The cam shaft of a 1600 A air circuit breaker is a hexagon, 12 mm across flats, and this part gives each of its two ball bearings a round seat that turns with it. Measured outward from the breaker's middle plane, the bearing's inner ring (bore 17 mm, outside 21 mm) lies from 22.5 to 29.5 mm, and a ratchet or stop cam on the same hexagon begins at 30.2 mm; the part must keep these two apart without touching the standing outer ring, and it is pushed in from outside once the cam shaft stands in its frame. When the shaft runs against its latch, the left bearing may see an estimated 2 kN, still to be tested; the breaker works indoors at up to 40 °C, and 8,000 pieces are needed a year.

A ball bearing cannot sit on a hexagon, so the sleeve is a hexagon inside and a cylinder outside. The hole is 12.1 mm across flats and 14.0 mm over its corners, which leaves 1.5 mm of wall under the 17 mm seat. At 2 kN the seat carries 2000 / (17 x 7) = 17 MPa, which C45 takes without hardening.

I turn and drill it, broach the hexagon and grind the seat to 17.005 mm. That is slightly tight in the ring, so the ring cannot creep as it turns under load. Blackening adds almost no thickness to this fit.

A collar 0.7 mm thick fills the space from 29.5 to 30.2 mm. At 21 mm across it covers the inner ring's face and stops short of the outer ring. It sits at the outer end, so the sleeve can be pushed in from outside until the collar meets the ring.

The part in FreeCAD (millimetres):

```python
"""Bearing sleeve. Seats a ball bearing on the hexagon; its collar bears on the inner ring.

z runs inward from the collar's outer face, which lies 30.2 from the breaker's middle plane.
"""

import math

import FreeCAD as App
import Part
from FreeCAD import Vector

FRAME_X = 25
FRAME_T = 3
FRAME_OUT = FRAME_X + FRAME_T
OUTER_X = 30.2  # ratchet, stop cam and closing latch lie outside the frames
HEX = 12
BEARING_W = 7
BEARING_FLANGE = (32.5, 1.5)
BEARING_LAND = 21
BEARING_X = FRAME_OUT + BEARING_FLANGE[1] - BEARING_W
BEARING_JOURNAL = 17.005


def spun(*corners):
    """Revolves the half section (radius, z) about z."""
    points = [Vector(r, 0, z) for r, z in corners]
    face = Part.Face(Part.makePolygon(points + points[:1]))
    return face.revolve(Vector(0, 0, 0), Vector(0, 0, 1), 360)


def stepped(start, *steps, bore=0, edge=0.4):
    """A turned bar along z from start, in steps (diameter, end), with both ends chamfered."""
    ends = [start] + [z for _, z in steps]
    rim = [(d / 2, z) for (d, _), a, b in zip(steps, ends, ends[1:]) for z in (a, b)]
    (r0, z0), (r1, z1) = rim[0], rim[-1]
    return spun((bore / 2, z0), (r0 - edge, z0), (r0, z0 + edge), *rim[1:-1], (r1, z1 - edge), (r1 - edge, z1), (bore / 2, z1))


def key_socket(across, top, depth):
    radius = across / 2 / math.cos(math.pi / 6)
    points = [
        Vector(radius * math.cos(i * math.pi / 3), radius * math.sin(i * math.pi / 3), top - depth)
        for i in range(6)
    ]
    return Part.Face(Part.makePolygon(points + points[:1])).extrude(Vector(0, 0, depth))


end = OUTER_X - BEARING_X
seat = stepped(0, (BEARING_LAND, end - BEARING_W), (BEARING_JOURNAL, end), edge=0.2)
seat = seat.cut(key_socket(HEX + 0.1, end, end))

result = seat
Part.show(result)
```
